When a plug is pushed into its socket, its five pins try to slide backward. This part stops them and guides the cable's cores into the terminals. Sizes are in mm from the plug's mouth.

- Pin barrels: 9.5 across, ending at 76.5, evenly spaced on a 30.3 circle.
- Wire bores: 4.5 across, centred 14.15 from the axis.
- Plastic walls round the barrels end at 78; the round pockets in them are 10.3 wide there.
- A central stub, 7.6 across, ends at 61 with a hole for one 3.5 x 13 screw, head 6.6. The space round it is 17.4 wide.
- The housing's bore is 54.5 across.
- Load: 30 N on every pin, or 150 N on one.
- It touches live metal: 850 °C glow wire.
- One per plug, 200,000 a year.

The hard case is 150 N on one pin, 15 mm from the only screw. That tips the part as well as lifting it, so I use glass-filled PA6 V0 for stiffness. It is injection moulded in a simple tool parted at the plate.

A plate 43 mm across and 2.5 mm thick lies on the terminal walls. Five short plugs, 9.9 mm across, reach 1.5 mm into the pockets and bear on the barrels' ends. Each has a 6 mm hole in line with the wire bore rather than with the barrel, and a funnel 8 mm wide at the back that leads the strands in.

The stub ends 17 mm below the plate, so a cup reaches down to it through the middle. Its floor is 2.5 mm thick, and the screw still enters the stub by 10.5 mm. The head sits deep in the cup, at least 7.1 mm from any barrel. The cup's walls taper slightly so that it draws.

The model, in CadQuery:

```python
"""Pin retainer."""

import cadquery as cq

WALL = 2.5
PLAY = 0.2
PIN_CIRCLE_R = 30.3 / 2
POLES = [180 + 72 * k for k in range(5)]  # degrees; all five places are alike
BARREL_D = 9.5
BARREL_TO = 76.5
WIRE_OFFSET = 1
GUARD_TO = 78
RETAINER_R, CORE_D, CUP_R, CUP_BORE_R, CUP_FROM = 21.5, 6, 6.5, 4.2, 61
FIXING_D = 3.5
GRIP_EDGE_R = 1.2


def rims(part, *places):
    """The round edges at these (radius, height)."""
    return part.edges("%CIRCLE").filter(
        lambda edge: any(abs(edge.radius() - r) + abs(edge.Center().z - z) < 1e-3 for r, z in places)
    )


back = GUARD_TO + WALL

# A plate on the terminal walls, with a cup down to the screw's stub
retainer = (
    cq.Workplane("XZ")
    .polyline([
        (FIXING_D / 2 + PLAY, CUP_FROM), (CUP_R - PLAY, CUP_FROM), (CUP_R, GUARD_TO), (RETAINER_R, GUARD_TO), (RETAINER_R, back),
        (CUP_BORE_R, back), (CUP_BORE_R - PLAY, CUP_FROM + WALL), (FIXING_D / 2 + PLAY, CUP_FROM + WALL),
    ])
    .close()
    .revolve(360, (0, 0, 0), (0, 1, 0))
)
retainer = rims(retainer, (CUP_R, GUARD_TO), (CUP_BORE_R, back), (RETAINER_R, back)).fillet(GRIP_EDGE_R)

# A plug bears on the end of each barrel, and its hole leads the core in
plugs = (
    cq.Workplane("XY", origin=(0, 0, BARREL_TO))
    .polarArray(PIN_CIRCLE_R, POLES[0], 360, len(POLES))
    .circle(BARREL_D / 2 + PLAY)
    .extrude(GUARD_TO - BARREL_TO)
)
retainer = (
    retainer.union(plugs)
    .copyWorkplane(cq.Workplane("XY", origin=(0, 0, back)))
    .polarArray(PIN_CIRCLE_R - WIRE_OFFSET, POLES[0], 360, len(POLES))
    .cskHole(CORE_D, CORE_D + 2, 90)
)

result = retainer
```
